- Covers the service opening in the sloping back of a robot's turret. Fitters reach the turret's screws and the cable ties through it.
- Datum: centre of the cover's pocket, across by along the slope, up positive.
- The pocket is milled flat, 79 x 185 with R20.5 corners. It is 2.28 deep along its middle and 1.45 at its long sides, as the cast face round it falls away to either side with 1.2° of draft. The surface should run on flush.
- The opening in it is 60 x 160 and centred at +4.
- Four M3 threads at ±34.5 across, at -64 and +36 along.
- It is in full view and painted with the turret. It takes knocks but no working load.
- Indoor workshop, IP40; 500 a year.

A flat seat needs only a flat cover, so I cut it by laser and avoid a mould. Aluminium 5052 takes the same paint as the turret round it.

The sheet is 2.28 mm thick, which fills the pocket's depth along the middle. Beside a face left as cast, its long sides would stand 2.28 - 1.45 = 0.8 mm proud. I therefore ask the turret's designer for 3 mm more metal on the face round the pocket (0.8 mm to make up the draft and 2 mm for the cutter), milled off level at 2.28 mm above the pocket's floor. The pocket is then 2.28 mm deep all round, and the flat cover lies flush with that face. Over a 60 mm wide opening this thickness needs no ribs or folds.

At 78 x 184 with R20 corners it has 0.5 mm of play all round, enough for paint on both parts. It overlaps the opening by 9 mm at the sides, 8 mm at the top and 16 mm at the bottom, so there is no gap for a wire. The four 3.4 mm holes sit in the middle of the side overlap, 4.5 mm from the edge.

The model, in CadQuery:

```python
"""Duct cover."""

import cadquery as cq

CLEAR = {3: 3.4, 4: 4.5, 5: 5.5, 6: 6.6}
MID_SHEET = 2.28
DUCT_COVER = (78, 184)
DUCT_SCREWS = [(u, v) for u in (-34.5, 34.5) for v in (-64, 36)]

result = (
    cq.Workplane("XY")
    .box(*DUCT_COVER, MID_SHEET, centered=(True, True, False))
    .edges("|Z")
    .fillet(20)
    .faces(">Z")
    .workplane(origin=(0, 0, 0))
    .pushPoints(DUCT_SCREWS)
    .hole(CLEAR[3])
)
```
